This is the spine of a hanging feed column for cows: 85 kg, plus 500 N when a cow leans on the trough. Heights are from the floor, widths from the centreline (minus is to the right, seen from the front), depths forward from the rear face.

- Behind: two 6 mm upright hooks at ±240, seats at 1,354; M8 bolts at ±280, heights 660 and 1,320.
- In front: a plastic trough, underside at 317, with M8 threads at ±280, heights 420, 660 and 870. It grows 2.3 mm between them in 25 K.
- Dispenser holder: M6 at ±315, heights 1,730 and 1,835.
- Covers, 710 wide: M6 from both sides, 62 deep, heights 950, 1,250, 1,325, 1,580 and 1,835.
- Roof: underside at 1,872; M6 at 0 and ±250, 17 deep.
- A 6 mm cable runs down at −338.

It meets feed, saliva and hosing. It is lifted into place by hoist. 400 a year.

One sheet of 2 mm 304 does it, laser-cut with all its holes and folded forward on four edges. The side strips, 87 mm deep, stiffen it and take the covers between them. The bottom fold is a shelf under the trough, and the top one a 30 mm ledge for the roof.

Two slots 8 mm wide drop over the hooks, so the column hangs while its bolts go in. Each slot's edge carries 667 N on 6 × 2 mm: 56 MPa.

The trough's holes are 12 mm for M8. That gives 2 mm each way, and the plastic moves 1.15 mm a side. The upper M8 and the roof's M6 holes take clinch nuts, hardened for stainless sheet, as 2 mm is too thin to tap. The other screw holes are 8 mm for M6, to forgive folding errors. A 20 mm hole in each strip takes the hoist, and three of 6.5 mm hold cable clips.

CAD program (FreeCAD, mm):

```python
"""Back panel. The column's spine: two side strips, a ledge for the roof, and a shelf for the trough.

Origin on the rear face, amid its lower edge, 315 above the floor. Y runs up and Z forward; X runs to the right, seen from the front, so the cable's -338 lies at +338.
"""

import FreeCAD as App
import Part
from FreeCAD import Vector
from math import asin, cos, degrees, radians, sqrt

SIDES = (-1, 1)
CLEAR = {4: 4.5, 5: 5.5, 6: 6.6, 8: 9, 12: 14}  # clearance holes by thread
CLINCH = {4: (5.4, 7.9, 2), 5: (6.4, 8.7, 2), 6: (8.7, 11, 4), 8: (10.5, 12.7, 5.5)}  # self-clinching nuts: shank, body, height
SHEET = 2  # every fold has an inside radius of one thickness
SETBACK = 2 * SHEET
HOOP_D = 48.3
HOOP_X = 1010
RAIL_D = 42.4
FENCE_L = 1610
TOE = degrees(asin((HOOP_D + RAIL_D) / 2 / HOOP_X))  # the stall's side rails toe in; this only serves to find BACK_X, where the panel's rear face lies along the stall
CROSS_X = FENCE_L * cos(radians(TOE))
CROSS_Z, COLUMN_BOLT_Y = (660, 1320), 280
HANGER_Y = 240
HANGER_NECK = (22, 34)
HANGER_RISE = 10
HANGER_PLAY = 1
LUG_T = 6
COLUMN_W, COLUMN_Z, ROOF_Z, STRIP_Z, STRIP_DEPTH = 714, 315, 1872, 1885, 87
ROOF_LEDGE = 30
ROOF_SCREW = 17
ROOF_SCREW_Y = (-250, 0, 250)
LIFTING_HOLE_D, LIFTING_HOLE_AT = 20, (1560, 1835)
CLIP_Y = -338
CLIP_Z = (1000, 1250, 1500)
CLIP_HOLE = 6.5
BACK_X = CROSS_X - RAIL_D / 2
COVER_SCREW_X = 1525
HEAD_SCREW_Z, APRON_SCREW_Z = (1835, 1580, 1325), (1250, 950)
TROUGH_BOLT_Z = (420, 870, CROSS_Z[0])
TROUGH_BOLT_HOLE = 12
HOLDER_W = 670
HOLDER_BOLT_Z = (1730, 1835)


def drill(point, way, d, depth):
    """A hole from point along way."""
    return Part.makeCylinder(d / 2, depth, Vector(*point), Vector(*way))


def drill_through(point, way, d, reach):
    """A hole through all that lies within reach on both sides of point."""
    return drill(Vector(*point) - Vector(*way).normalize() * reach, way, d, 2 * reach)


def flange(middle, outward, width, length):
    """A fold at an edge of the sheet, with a plain flange on it."""
    up, out = Vector(0, 0, 1), Vector(*outward, 0)
    along = out.cross(up)
    start = Vector(*middle, 0) - along * (width / 2)

    def at(u, z):
        return start + out * u + up * z

    inner, outer, end = SETBACK - SHEET, SETBACK, SETBACK + length
    c = sqrt(0.5)
    section = Part.Wire([
        Part.Arc(at(0, 0), at(outer * c, SETBACK - outer * c), at(outer, SETBACK)).toShape(),
        Part.makeLine(at(outer, SETBACK), at(outer, end)),
        Part.makeLine(at(outer, end), at(inner, end)),
        Part.makeLine(at(inner, end), at(inner, SETBACK)),
        Part.Arc(at(inner, SETBACK), at(inner * c, SETBACK - inner * c), at(0, SHEET)).toShape(),
        Part.makeLine(at(0, SHEET), at(0, 0)),
    ])
    return Part.Face(section).extrude(along * width)


TROUGH_BOLTS, COLUMN_BOLTS = ([(side * COLUMN_BOLT_Y, z) for z in rows for side in SIDES] for rows in (TROUGH_BOLT_Z, CROSS_Z))  # they share one row
HOLDER_BOLTS = [(side * (HOLDER_W / 2 - 20), z) for z in HOLDER_BOLT_Z for side in SIDES]

height, width = ROOF_Z - COLUMN_Z - 2 * SETBACK, COLUMN_W - 2 * SETBACK
middle = SETBACK + height / 2

panel = Part.makeBox(width, height, SHEET, Vector(-width / 2, SETBACK, 0))
flanges = [
    flange((0, SETBACK), (0, -1), width - 4, STRIP_DEPTH - SETBACK),
    flange((0, SETBACK + height), (0, 1), width - 4, ROOF_LEDGE - SETBACK),
]
for side in SIDES:
    flanges.append(flange((side * width / 2, middle), (side, 0), height - 4, STRIP_DEPTH - SETBACK))
    x = side * (COLUMN_W - SHEET) / 2 - SHEET / 2
    tab = Part.makeBox(SHEET, 40, STRIP_DEPTH - 20, Vector(x, STRIP_Z - COLUMN_Z - 40, 20))
    flanges.append(tab.makeFillet(10, [e for e in tab.Edges if abs(e.Length - SHEET) < 1e-6]))
panel = panel.multiFuse(flanges).removeSplitter()

holes = []
for bolts, d in (
    (TROUGH_BOLTS, TROUGH_BOLT_HOLE),
    ([(-CLIP_Y, z) for z in CLIP_Z], CLIP_HOLE),
    (COLUMN_BOLTS[2:], CLINCH[8][0]),
    (HOLDER_BOLTS, CLEAR[6] + 1.4),
):
    for y, z in bolts:
        holes.append(drill((y, z - COLUMN_Z, 0), (0, 0, 1), d, SHEET))
slot_w, slot_h = LUG_T + 2 * HANGER_PLAY, HANGER_NECK[1] - HANGER_NECK[0] + HANGER_RISE + 4
for side in SIDES:
    top = CROSS_Z[1] + HANGER_NECK[1] - COLUMN_Z
    holes.append(Part.makeBox(slot_w, slot_h, SHEET, Vector(side * HANGER_Y - slot_w / 2, top - slot_h, 0)))
for y in ROOF_SCREW_Y:
    holes.append(drill((y, ROOF_Z - COLUMN_Z, ROOF_SCREW), (0, -1, 0), CLINCH[6][0], SHEET))
for z in HEAD_SCREW_Z + APRON_SCREW_Z:
    holes.append(drill_through((0, z - COLUMN_Z, BACK_X - COVER_SCREW_X), (1, 0, 0), CLEAR[6] + 1.4, COLUMN_W))
holes.append(drill_through((0, LIFTING_HOLE_AT[1] - COLUMN_Z, BACK_X - LIFTING_HOLE_AT[0]), (1, 0, 0), LIFTING_HOLE_D, COLUMN_W))

result = panel.cut(holes).removeSplitter()
Part.show(result)
```
